Background: a flat radiometer antenna for 1,415 MHz (wavelength 212 mm) is built as a shallow box. This part closes and stiffens one of its two long edges.

- Behind: an aluminium ground plate, 800 × 510 × 3 mm. The joint must conduct along its length, without gaps long enough to act as slots.
- In front: a 2 mm cover sheet, 35 mm from the plate, to be bonded on. It weighs about 1.1 kg, and the whole frame holds it at up to 11 g.
- Inside: foam begins 10 mm from the plate's edge. Two round bosses, 20 mm across and as high as the space, stand beside each long edge, with their centres 19 mm from it, so they begin 9 mm from it.
- The short edges' parts fit between the two long ones.
- The plate must come off without harm to the part.
- Two are needed each year.

Flat bar does this job with no shaping: 800 mm long, 35 mm high to fill the space, and 8 mm thick, which leaves 2 mm to the foam and 1 mm to the bosses.

Twenty M3 threads hold the plate, 40 mm apart. That is under a fifth of the 212 mm wavelength, so the seam between two screws is far from the half wave at which a slot resonates. In 8 mm of thickness each thread keeps 2.5 mm of metal a side, and it is 9 mm deep.

The opposite edge is the bonding face. The two long bars alone offer 2 × 800 × 8 = 12,800 mm², and the cover pulls with about 120 N: 0.01 MPa.

6061-T6 conducts, taps well and matches the plate's expansion. The bar is sawn to length, then drilled and tapped in a jig.

CAD program (build123d, mm):

```python
"""Long rim."""

from build123d import *

HANGING = (Align.CENTER, Align.CENTER, Align.MAX)
ARRAY_L = 800
ARRAY_D = 40
ARRAY_BACK = 3
RADOME_T = 2
RIM_T = 8
RIM_H = ARRAY_D - ARRAY_BACK - RADOME_T
RIM_LONG_HOLES = range(-380, 381, 40)


def holes(spots, d, depth, plane=Plane.XY):
    """Holes that go in from plane, against its normal."""
    if spots:
        add([plane * Pos(*spot, -depth) * Solid.make_cylinder(d / 2, depth) for spot in spots], mode=Mode.SUBTRACT)


length = ARRAY_L
places = RIM_LONG_HOLES

with BuildPart() as bar:
    Box(length, RIM_T, RIM_H, align=HANGING)
    holes([(x, 0) for x in places], 3, 9)

result = bar.part
```
